Between a fixed inlet slope and a turning drum, a loose lip has to bridge the last gap for the feed. The slope falls at 35°; measure along its upper face from its top edge. It is 3 mm thick and ends at 325 mm. The drum's axis lies at 548 mm, 189 mm below that face; the shell's radius is 228.5 mm, with wipers 6 mm high. Side skirts stand 584 mm apart. A fixed bar crosses beneath, from 260 to 310 mm, leaving a 3.5 mm slot under the slope, and an M6 screw in it, 22 mm from one skirt, presses upward at 3 N m. For servicing, the lip must draw back up the slope until a rim of 282 mm radius passes. A full inlet of wet aggregate loads it with 3.5 kPa. Sixty a year.

The slot under the slope is 3.5 mm, so 3 mm sheet slides in it, and 304 stands the wet feed without paint. The lip is laser cut and folded once.

It is 582 mm wide, 1 mm clear of each skirt. Its tip reaches 394 mm down the slope, where its lower edge is 4.4 mm from the wipers. A 25 mm flange at the tail hooks behind the bar. The inside of the bend meets the bar's edge, so the lip cannot creep down into the drum, and the flange gives a grip for drawing it back. Moved 75 mm, the tip clears the rim by 11 mm.

The overhang past the bar is 84 mm. Under 3.5 kPa it bends with 0.0035 × 84² / 2 = 12 N mm per mm of width, or 8 MPa. The play matters more. The screw grips one end only, and a full feed would twist the other end by about 0.017 rad, more than the 0.010 rad that the slot allows. So that end tilts in its slot, and the tip there comes to about 3.4 mm from the wipers. If the screw's grip is lost, it does so over the whole width.

The model, in OpenSCAD:

```openscad
// Feed lip. Laps under the feed slope, and leads the feed on to the shell. The inside of its bend meets the bar, KEEPER.
//
// x runs down the slope from its top edge; z = 0 is the lip's upper face, 3 mm below the slope's.

$fn = 96;

T = 3;
BEND_R = 3;
SKIRT_Y = 292;
SLIDE_WIDTH = 2 * (SKIRT_Y - 1);  // of the lip, which slides between the skirts
LIP_TIP = 394;
LIP_FLANGE = 25;
KEEPER = [50, 2 * SKIRT_Y, 12];
KEEPER_AT = 285;

tail = KEEPER_AT - KEEPER[0] / 2 - T - 1.4;

// Points of a quarter bend about the bend's centre, from angle a0 to a1
function bend(r, a0, a1) = [
    for (i = [0 : $fn / 4])
        let (a = a0 + (a1 - a0) * i / ($fn / 4))
        [tail + T + BEND_R + r * cos(a), -T - BEND_R + r * sin(a)]
];

// Section of a folded sheet
section = concat(
    [[LIP_TIP, 0]],
    bend(BEND_R + T, 90, 180),
    [[tail, -LIP_FLANGE], [tail + T, -LIP_FLANGE]],
    bend(BEND_R, 180, 90),
    [[LIP_TIP, -T]]
);

rotate([90, 0, 0])
    linear_extrude(height = SLIDE_WIDTH, center = true)
        polygon(section);
```
